Inside a glass condenser, cooling water climbs one helix and, as the hoses are now connected, returns down the middle to feed a second one. This piece is that return path, and it should also stop vapour from slipping up the empty core of the coils, which is 43 mm across. From its middle, the helices' 7 mm tubes (1 mm wall) arrive radially at 101 mm above and below, ending 8 mm from the axis and 107° apart in plan, to be fused on; 119 mm from the middle, at each end, another 7 mm tube crosses the axis. Water stands at up to 1 bar above atmosphere inside, with vacuum outside. The yearly need is 2,000.

It will be fused to the coils, so it has to be the same borosilicate glass 3.3, shaped on a lathe from tube and annealed.

A plain 14 mm tube would carry the water, but would leave a gap of 14.5 mm to the coils for vapour to slip through. I blow five bulbs of 39 mm, which leave 2 mm. They also raise the cooled surface from about 97 cm² to about 230 cm². That counts only while the bulbs are full of water, and with the flow running down the middle they don't fill: at 1 litre a minute, water sinks through their 36 mm bore at about 1.6 cm/s, while air bubbles rise at about 20 cm/s, so most of the air stays in. I therefore ask the condenser's designer to have its two water hoses swapped, with the supply on the upper port and the drain on the lower: water then comes down one helix, rises through the bulbs, drives the air out ahead of it and leaves down the other helix. Both ports take the same hose, so the instructions must show which goes where. Between bulbs the tube draws in to rounded waists, which keep the glass free of sharp corners.

Two bar across the 1.5 mm wall of a bulb gives 0.2 × 18 / 1.5 = 2.4 MPa, low enough for glass.

The ends narrow to 14 mm necks, each with a short 7 mm stub, so that tube meets tube of the same size in the flame. They are closed by rounded caps 110 mm from the middle, which clears the crossing tubes by about 5 mm.

CAD program (build123d, mm):

```python
"""Centre tube."""

from math import acos, atan2, degrees, sin, tan
from build123d import *

COIL_D, COIL_T, COIL_R, COIL_P, COIL_TURNS, CORE_R = 7, 1, 25, 15.6, 13.25, 8
CURL_R = STRAIGHT = 1.5 * COIL_D  # a straight between bends
REACH = COIL_R - CURL_R
CURL = 90 + 2 * degrees(atan2(STRAIGHT, REACH))  # turns the tube to face the axis
COIL = [(REACH - CORE_R,), (CURL, CURL_R, 10), (STRAIGHT,), (360 * COIL_TURNS, COIL_R, COIL_P), (STRAIGHT,), (CURL, CURL_R, 20), (REACH + 31.8,)]
COIL_START, COIL_RISE = 90 - 2 * CURL - 360 * COIL_TURNS, sum(s[0] * s[2] / 360 for s in COIL if len(s) > 1)
PORT_SPAN = (2 * CURL * COIL[5][2] + (540 - 2 * CURL) * COIL_P) / 360 + 13.5 * COIL_P  # sets the helices half a pitch apart
CORE_HOLE, BULBS = COIL_RISE - PORT_SPAN / 2, 5
FACING = Rot(90, 0, 0)
CUT = Mode.SUBTRACT


def spans(points):
    """A profile as lines (a, b) and arcs (a, middle, b), with its corners rounded."""
    out, last = [], None
    for k, p in enumerate(points):
        here = Vector(*p[:2])
        if len(p) == 3:
            a, b = ((Vector(*points[i % len(points)][:2]) - here).normalized() for i in (k - 1, k + 1))
            half = acos(a.dot(b)) / 2
            start, end = here + a * (p[2] / tan(half)), here + b * (p[2] / tan(half))
            out += [(last, start)] * (last is not None) + [(start, here + (a + b).normalized() * (p[2] / sin(half) - p[2]), end)]
            last = end
        else:
            out += [(last, Vector(*p[2:]), here) if len(p) == 4 else (last, here)] * (last is not None)
            last = here
    return [s for s in out if (s[0] - s[-1]).length > 1e-6]


def outline(points):
    runs = spans(points)
    runs += [(runs[-1][-1], runs[0][0])] * ((runs[-1][-1] - runs[0][0]).length > 1e-6)
    face = Face(Wire([Edge.make_line(*s) if len(s) == 2 else Edge.make_three_point_arc(*s) for s in runs]))
    return face if face.normal_at().Z > 0 else -face


def beside(profile, t):
    """The profile moved t to its right; its rounded corners keep their centres."""
    points = [Vector(*p[:2]) for p in profile]
    normals = [(b - a).normalized().cross(Vector(0, 0, 1)) for a, b in zip(points, points[1:])]
    pairs = zip([normals[0], *normals], [*normals, normals[-1]])
    return [(*tuple(v + (a + b) * t / (1 + a.dot(b)))[:2], *(r + (t if a.cross(b).Z > 0 else -t) for r in p[2:])) for p, v, (a, b) in zip(profile, points, pairs)]


def filled(profile):
    """A profile closed along the axis."""
    return [(0, profile[0][1])] * (profile[0][0] > 0) + profile + [(0, profile[-1][1])] * (profile[-1][0] > 0)


def turn(profile, mode=Mode.ADD, at=Location()):
    """Revolves a closed profile about z."""
    return add(at * Solid.revolve(FACING * outline(profile), 360, Axis.Z), mode=mode)


BULB_L, CORE_END = 2 * (CORE_HOLE - 16) / BULBS, CORE_HOLE + 9
WAVES = [(r, (k + f - BULBS / 2) * BULB_L, bend) for k in range(BULBS) for r, f, bend in ((19.5, 0.25, 10), (19.5, 0.75, 10), (12, 1, 4.5))][:-1]
CORE_OUT = [(0, -CORE_END), (7, -CORE_END, 5), (7, 15 - CORE_HOLE, 4), *WAVES, (7, CORE_HOLE - 15, 4), (7, CORE_END, 5), (0, CORE_END)]
CORE_BORE = beside(CORE_OUT, -1.5)
STUB = Pos(0, 0, -CORE_HOLE) * Rot(0, 0, COIL_START) * Rot(0, 90, 0)  # the lower one, where water comes in once the hoses are swapped, so that it rises and fills the bulbs
CORE_ARMS = [(at * STUB, [(COIL_D / 2, 5), (COIL_D / 2, CORE_R)], [(COIL_D / 2 - COIL_T, 4), (COIL_D / 2 - COIL_T, CORE_R)]) for at in (Location(), Rot(0, 180, 0))]
outside = CORE_OUT
bore = CORE_BORE
arms = CORE_ARMS

with BuildPart() as glass:
    for side, mode in ((1, Mode.ADD), (2, CUT)):
        for arm in [(Location(), outside, bore), *arms]:
            turn(filled(arm[side]), mode, arm[0])

result = glass.part
```
